In the gear case behind a robot's elbow, a motor pinion drives a hollow shaft. This is the wheel on that shaft. Lengths are from the face of the shaft's last bearing, against which the wheel rests.

- Shaft end: 32 mm long, 45.04 mm across for the first 20 mm and 44.2 mm beyond, with an 8 × 7 key
- Pinion: module 2, 26 teeth, 68 mm away, its teeth from 14 to 33 mm
- Another gear begins at 33 mm on the inner shaft
- On the opposite side, also 68 mm away, turns a hub of 40 mm
- The motor gives up to 32 N m at about 3,700 rpm, in both directions
- Grease-filled case, two shifts a day
- Yearly need: 500

Module and centre distance leave one tooth number: 2 × 68 / 2 − 26 = 42. The tip circle of 88 mm clears the neighbouring hub by 4 mm.

At 32 N m the teeth carry 32 / 0.026 = 1.2 kN on a width of 18 mm, a contact pressure near 700 MPa. That calls for hard flanks, so the wheel is hobbed in 16MnCr5, case-hardened and ground.

It is 32 mm long, as the shaft's end is. The teeth fill 14 to 32 mm, opposite the pinion, and a 56 mm hub bridges the rest and rests on the bearing's inner ring. The bore is 45 mm, so the shaft gives a press of 0.04 mm, and the broached keyway runs right through.

The hub is slim: 1.9 mm of steel remain at the keyway's corners. The key's force there is 52 N m / 22.5 mm = 2.3 kN.

The part in build123d (millimetres):

```python
"""Pitch gear."""

import math
from build123d import *

LEAD_IN = 0.5
KEY = {15: (5, 5, 3), 24: (8, 7, 4), 25: (8, 7, 4), 35: (10, 8, 5), 45: (8, 7, 4)}  # DIN 6885 by shaft: width, height, depth in the shaft; the hollow 45 takes a small key
WRIST_MODULE = 2
GEAR_W = 18
PITCH_WHEEL = 42
BACKLASH = 0.02  # of each gear, in modules
STUB_D = 45
STUB_L = 32
AXIS = {"X": Vector(1, 0, 0), "Y": Vector(0, 1, 0), "Z": Vector(0, 0, 1)}
CUT, MID = Mode.SUBTRACT, (0, 0)


def sign(way):
    return -1 if way[0] == "-" else 1


def point(axis, spot, level):
    u, v = spot
    return Vector({"X": (level, u, v), "Y": (u, level, v), "Z": (u, v, level)}[axis[-1]])


def across(axis, level):
    return {"X": Plane.YZ.offset(level), "Y": Plane.XZ.offset(-level), "Z": Plane.XY.offset(level)}[axis]


def facing(way, level, spot=MID):
    """A place whose z points that way."""
    return Plane(point(way, spot, level), AXIS["Y" if way[-1] == "X" else "X"], AXIS[way[-1]] * sign(way)).location


def belt(circles, inset=0):
    """The face within tangents round circles (u, v, radius), anticlockwise; a negative radius is a hollow corner."""
    circles = [(Vector(u, v), r - inset) for u, v, r in circles]
    normals = [math.atan2((b - a).Y, (b - a).X) - math.acos((r - s) / (b - a).length) for (a, r), (b, s) in zip(circles, circles[1:] + circles[:1])]
    edges = []
    for k, (centre, r) in enumerate(circles):
        start, end = (Vector(math.cos(a), math.sin(a)) for a in (normals[k - 1], normals[k]))
        onward, s = circles[(k + 1) % len(circles)]
        edges.append(Edge.make_tangent_arc(centre + start * r, Vector(-start.Y, start.X), centre + end * r))
        edges.append(Edge.make_line(centre + end * r, onward + end * s))
    return Face(Wire(edges))


def sharp(corners):
    return Face(Wire.make_polygon([Vector(c) for c in corners]))


def prism(axis, outline, start, end, mode=Mode.ADD):
    face = outline if isinstance(outline, Face) else belt(outline)
    add(Solid.extrude(across(axis, start) * face, AXIS[axis] * (end - start)), clean=mode == Mode.ADD, mode=mode)


def block(x0, x1, y0, y1, z0, z1, mode=Mode.ADD):
    prism("Z", sharp([(x0, y0), (x1, y0), (x1, y1), (x0, y1)]), z0, z1, mode)


def spun(axis, profile, spots=(MID,), mode=Mode.ADD):
    """Revolves a closed profile of (diameter, level); a third number rounds that corner."""
    face = sharp([(p[0] / 2, 0, p[1]) for p in profile])
    for d, level, radius in (p for p in profile if len(p) > 2):
        face = face.fillet_2d(radius, [face.vertices().sort_by_distance((d / 2, 0, level))[0]])
    solid = Solid.revolve(face, 360, Axis.Z)
    add([facing(axis, 0, s) * solid for s in spots], clean=False, mode=mode)


def turned(start, outside, inside=(), chamfer=LEAD_IN):
    """A round piece along Z from start: each step is (diameter, level of its end); a bore of 0 is solid.
    Outer edges are chamfered, and a third number rounds the corner in which a step ends."""
    def steps(sizes):
        return [Vector(d / 2, z) for (d, end, *_), begin in zip(sizes, [start] + [s[1] for s in sizes]) for z in (begin, end)]
    corners, profile = steps(outside) + steps(inside or [(0, outside[-1][1])])[::-1], []
    for before, p, after in zip(corners[-1:] + corners[:-1], corners, corners[1:] + corners[:1]):
        a, b = before - p, after - p
        broken = chamfer and p.X > 0 and b.cross(a).Z > 0 and min(a.length, b.length) > 2 * chamfer
        profile += [p + a.normalized() * chamfer, p + b.normalized() * chamfer] if broken else [p]
    radii = {step[:2]: step[2:] for step in outside}
    spun("Z", [(2 * p.X, p.Y, *radii.get((2 * p.X, p.Y), ())) for p in profile])


def keyway(shaft, start, end):
    width, height, sunk = KEY[shaft]
    block(0, shaft / 2 - sunk + height + 0.3, -width / 2, width / 2, start, end, CUT)


def half_tooth(module, teeth, r, backlash):
    """Half the angle that an involute tooth of 20 degrees takes at radius r."""
    def involute(a):
        return math.tan(a) - a
    pitch_r, angle = module * teeth / 2, math.radians(20)
    return (math.pi * module / 2 - backlash) / (2 * pitch_r) + involute(angle) - involute(math.acos(min(1, pitch_r * math.cos(angle) / r)))


def spur_teeth(module, teeth, start, end):
    """Cuts the gaps of a spur gear along Z; a tooth stands on +X."""
    pitch_r = module * teeth / 2
    root, tip, base = pitch_r - 1.25 * module, pitch_r + 1.1 * module, pitch_r * math.cos(math.radians(20))
    radii = [root] * (base > root) + [max(root, base), pitch_r, tip]
    left, right = ([Vector(r, 0).rotate(Axis.Z, side * (180 / teeth - math.degrees(half_tooth(module, teeth, r, BACKLASH * module)))) for r in radii] for side in (1, -1))
    edges = [Edge.make_three_point_arc(*flank[-3:]) for flank in (left, right)] + [Edge.make_line(left[k], right[k]) for k in (0, -1)]
    edges += [Edge.make_line(*flank[:2]) for flank in (left, right) if base > root]
    gap = Solid.extrude(Pos(0, 0, start) * Face(Wire(edges)), (0, 0, end - start))
    add([Rot(0, 0, 360 * (k + 0.5) / teeth) * gap for k in range(teeth)], clean=False, mode=CUT)


def keyed_gear(module, teeth, band, hub, *bores):
    """A spur gear with teeth over a band of its hub, which stands on z = 0; the first of its bores is keyed."""
    (shaft, _), (_, length) = bores[0], bores[-1]
    turned(0, [(hub, band[0]), (module * (teeth + 2), band[1])] + [(hub, length)] * (length > band[1]), list(bores))
    spur_teeth(module, teeth, *band)
    keyway(shaft, 0, length)


PITCH_GEAR_BAND = (STUB_L - GEAR_W, STUB_L)

with BuildPart() as part:
    keyed_gear(WRIST_MODULE, PITCH_WHEEL, PITCH_GEAR_BAND, 56, (STUB_D, STUB_L))

result = part.part
```
